Water and dirt from a compressed-air filter collect in this vessel, screwed by hand under the filter body. Heights count from the body's lower face.

- Body: M35 × 1.5 female thread, 8.75 mm deep; above it a 33.5 mm bore with a flat ceiling at 11 mm.
- Seal at the ceiling: 29.5 × 1.5 O-ring.
- Inside: 26.6 mm vanes between 1.5 and 4.5 mm; a 24.5 mm baffle down to −20 mm.
- Drain, inserted from above: 10 mm round, with a 13 mm head, 1.5 mm thick. A wire ring holds it from below, 9 mm under the head. Its seal is a 10 × 1 O-ring.
- Capacity: 10 ml of water between baffle and drain head, its level visible from outside.
- Pressure: 1.0 MPa, proof 1.5 MPa.
- Side push: 50 N at the bottom.
- Indoors, 5 to 50 °C, no solvents.
- 200,000 a year.

The level must show through a wall that holds 1.5 MPa, so I choose clear, tough polycarbonate, injection moulded with its thread. Solvents would crack it, which the brief rules out.

The wall is 2.7 mm. At proof it carries 1.5 × 27.2/(2 × 2.7) = 7.6 MPa. The thread engages 6.5 mm, over four turns, against 1.5 × π/4 × 33.5² = 1,320 N.

A 30 mm spigot carries the O-ring and lands on the ceiling. The step below it is 1.2 mm down, so the cord is always squeezed by 20%, however hard the user tightens. The flange stays 0.3 mm off the body to allow this. Eight ribs give grip.

The drain's head rests inside at −49 mm. From the baffle to its top there are 27.5 mm at about 26 mm bore, or 14 ml. An 11.5 mm gland squeezes the drain's O-ring by a quarter. Its rounded lead-in opens to 12.2 mm, wider than the free 12 mm ring, so the ring enters without being cut.

The part in FreeCAD (millimetres):

```python
"""Filter bowl. Its O-ring is stretched on the spigot, which lands on the body's ceiling and so sets the squeeze."""

import math
import FreeCAD as App
import Part
from FreeCAD import Vector

BOWL_THREAD = (35, 1.5)
FACE_GROOVE = 1.2  # depth of a face seal's gland
BOWL_DRILL = 33.5
BOWL_BORE = 11
BOWL_D, BOWL_FOOT_D, BOWL_L, BOWL_R, BOWL_WALL = 32.6, 31, 52.5, 8, 2.5
BOWL_MOUTH = 27.6
BOWL_THREAD_H = 6.5
BOWL_SPIGOT = 30
BOWL_FLANGE, BOWL_GAP, BOWL_FLANGE_H, BOWL_RIBS, BOWL_RIB_L = 36, 0.3, 1.5, 8, 10
BOWL_NECK, BOWL_NECK_AF, BOWL_NECK_H, BOWL_BOSS, BOWL_BOSS_H = 14.4, 13.4, 5.5, 15.5, 3.5
DRAIN_D = 10
DRAIN_HEAD = 13
HOUSING_GLAND = 11.5
HOUSING_GLAND_H = 1.4
LEAD_ANGLE, LEAD_H, LEAD_R = 20, 0.9, 0.2  # the gland's lead-in opens wider than the free ring
AXIS = Vector(0, 0, 1)


def tan(degrees):
    return math.tan(math.radians(degrees))


def outline(corners):
    """A closed wire through corners of (point, corner radius)."""
    ends, arcs = [], []
    for i, (point, radius) in enumerate(corners):
        if not radius:
            ends.append((point, point))
            continue
        back = (corners[i - 1][0] - point).normalize()
        ahead = (corners[(i + 1) % len(corners)][0] - point).normalize()
        half = back.getAngle(ahead) / 2
        middle = (back + ahead).normalize() * (radius / math.sin(half) - radius)
        start = point + back * (radius / math.tan(half))
        end = point + ahead * (radius / math.tan(half))
        ends.append((start, end))
        arcs.append((i, Part.Arc(start, point + middle, end).toShape()))
    arcs = dict(arcs)
    edges = []
    for i, (start, end) in enumerate(ends):
        if i in arcs:
            edges.append(arcs[i])
        edges.append(Part.LineSegment(end, ends[(i + 1) % len(ends)][0]).toShape())
    return Part.Wire(edges)


def spin(*corners):
    """Revolves an outline of (diameter, height) or (diameter, height, corner radius) about the Z axis."""
    wire = outline([(Vector(c[0] / 2, 0, c[1]), c[2] if len(c) == 3 else 0) for c in corners])
    return Part.Face(wire).revolve(Vector(0, 0, 0), AXIS, 360)


def rod(d, z0, z1, taper=0):
    """A round of diameter d at height z0 that runs to z1, narrowing by the taper."""
    return Part.makeCone(d / 2, d / 2 - (z1 - z0) * tan(taper), z1 - z0, Vector(0, 0, z0))


def rib_section(z, inset):
    x, y, radius = 2.2 / 2 - inset, 2 / 2 - inset, 0.7 - inset
    middle = Vector(BOWL_D / 2, 0, z)
    return outline([(middle + Vector(i * x, j * y, 0), radius) for i, j in ((-1, -1), (1, -1), (1, 1), (-1, 1))])


def neck_section(z, inset):
    """A hexagon with its corners rounded off by a circle."""
    radius, flat = BOWL_NECK / 2 - inset, BOWL_NECK_AF / 2 - inset
    half = math.degrees(math.acos(flat / radius))

    def at(degrees):
        angle = math.radians(degrees)
        return Vector(radius * math.cos(angle), radius * math.sin(angle), z)

    edges = []
    for middle in range(30, 390, 60):
        edges.append(Part.LineSegment(at(middle - half), at(middle + half)).toShape())
        edges.append(Part.Arc(at(middle + half), at(middle + 30), at(middle + 60 - half)).toShape())
    return Part.Wire(edges)


drained = True

floor, foot, land, collar = -BOWL_L + BOWL_WALL, -BOWL_L - BOWL_NECK_H, BOWL_BORE - FACE_GROOVE, BOWL_DRILL - 0.3
bowl = spin((0, BOWL_BORE), (BOWL_SPIGOT, BOWL_BORE), (BOWL_SPIGOT, land), (collar, land), (collar, BOWL_THREAD_H + 0.6), (BOWL_THREAD[0], BOWL_THREAD_H), (BOWL_THREAD[0], -BOWL_GAP),
            (BOWL_FLANGE, -BOWL_GAP), (BOWL_FLANGE - 0.1, -BOWL_FLANGE_H), (BOWL_D, -BOWL_FLANGE_H, 0.6), (BOWL_FOOT_D, -BOWL_L, BOWL_R), (0, -BOWL_L))

rib = Part.makeLoft([rib_section(-BOWL_FLANGE_H, 0),
                     rib_section(-BOWL_RIB_L, (BOWL_RIB_L - BOWL_FLANGE_H) * tan(1.2))], True, True)
ribs = [rib.rotated(Vector(0, 0, 0), AXIS, i * 360 / BOWL_RIBS) for i in range(BOWL_RIBS)]
neck = Part.makeLoft([neck_section(-BOWL_L, 0), neck_section(foot, BOWL_NECK_H * tan(1))], True, True)
bowl = bowl.multiFuse(ribs + [neck]).removeSplitter()

bowl = bowl.cut(spin((0, BOWL_BORE), (BOWL_MOUTH, BOWL_BORE), (BOWL_FOOT_D - 2 * BOWL_WALL - 0.6, floor, BOWL_R - BOWL_WALL - 0.5), (0, floor)))
boss = BOWL_BOSS_H - BOWL_L
bowl = bowl.fuse(rod(BOWL_BOSS, floor, boss, taper=10)).removeSplitter()
bowl = bowl.cut(rod(DRAIN_D + 0.15, foot if drained else foot + 1.8, boss, taper=-0.6))
if drained:
    mouth, throat = HOUSING_GLAND + 2 * LEAD_H * tan(LEAD_ANGLE), boss - LEAD_H
    bowl = bowl.cut(spin((0, throat - HOUSING_GLAND_H), (HOUSING_GLAND, throat - HOUSING_GLAND_H), (HOUSING_GLAND, throat, LEAD_R), (mouth, boss, LEAD_R),
                         (DRAIN_HEAD, boss), (0, boss + 1)))  # O-ring gland with a rounded lead-in

result = bowl.removeSplitter()
Part.show(result)
```
